Four posts carry the upper deck of a small training quadcopter above its base plate. Please design the post; we need 4,000 a year.

Datum is the top of the base plate, which is 2 mm thick with a 2.3 mm hole for an M2 × 5 screw from below. Two plastic layers lie on the post: a guard lug from 17.3 to 18.5 mm, and the floor of a tray well from 18.5 to 19.4 mm. Both have 3.6 mm holes. An M2 × 5 screw with a 5 mm captive washer comes down from above. The joint must stay tight although the plastic creeps, and neither layer may rattle.

In a fall each post sees 17 N sideways, 19 mm up. Every gram counts. Air from −10 to 45 °C, with wet grass.

A plastic layer under a screw creeps and the screw goes slack, so the metal must pass through it. The post ends in a 3.4 mm spigot that passes through both 3.6 mm holes. It is 2.05 mm long against 2.1 mm of plastic: the washer nips the layers by 0.05 mm, then seats on metal.

The lug rests on a 5 mm collar, 1 mm thick with a cone below it. The rest of the shank is 3.6 mm to save weight. At the foot, round the M2 thread, the section modulus is 4.1 mm³, so 17 N × 19 mm gives 78 MPa. 6061-T6 stands about three times that, weighs a third of steel and doesn't rust once anodised.

All of it is round about one axis, so it is turned from bar. Each end has 6 mm of M2 thread in a 7.5 mm hole. The two holes don't meet in the 19.35 mm length.

The model, in FreeCAD:

```python
"""Standoff."""

import math
import FreeCAD as App
import Part
from FreeCAD import Vector

M2 = 2
M2_CORE = 1.6
PLATE_Z = 3
PLATE_T = 2
PLATE_TOP = PLATE_Z + PLATE_T
STANDOFF_D = 3.6
COLLAR_D = 5
COLLAR_T = 1
SPIGOT_D = 3.4
NIP = 0.05
POST_THREAD, POST_DRILLED, POST_EDGE = 6, 7.5, 0.15
LUG_Z = 22.3
LUG_T = 1.2
LUG_TOP = LUG_Z + LUG_T
WELL_T = 0.9
WELL_Z = LUG_TOP + WELL_T


def tan(degrees):
    return math.tan(math.radians(degrees))


def turned(profile):
    """A solid of revolution from (radius, z) points."""
    points = [Vector(r, 0, z) for r, z in profile]
    face = Part.Face(Part.makePolygon([*points, points[0]]))
    return face.revolve(Vector(0, 0, 0), Vector(0, 0, 1), 360)


def spigot(shoulder_d, length):
    """Radius and depth, from its end to behind its shoulder."""
    r, c = SPIGOT_D / 2, POST_EDGE
    return [(r - c, 0), (r, c), (r, length), (shoulder_d / 2 - c, length), (shoulder_d / 2, length + c)]


STANDOFF_L = WELL_Z - NIP - PLATE_TOP
STANDOFF_HEAD = spigot(COLLAR_D, WELL_Z - NIP - LUG_Z)


def standoff_shank():
    """Radius and height, from its foot to the collar."""
    r, collar = STANDOFF_D / 2, LUG_Z - COLLAR_T - PLATE_TOP
    return [(r - POST_EDGE, 0), (r, POST_EDGE), (r, collar - (COLLAR_D / 2 - r)), (COLLAR_D / 2, collar)]


outside = [*standoff_shank(), *[(r, STANDOFF_L - depth) for r, depth in reversed(STANDOFF_HEAD)]]

core, length = M2_CORE / 2, outside[-1][1]
hole = [(M2 / 2, 0), (M2 / 2, POST_THREAD), (core, POST_THREAD), (core, POST_DRILLED), (0, POST_DRILLED + core / tan(59))]

result = turned([*reversed(hole), *outside, *[(x, length - z) for x, z in hole]])
Part.show(result)
```
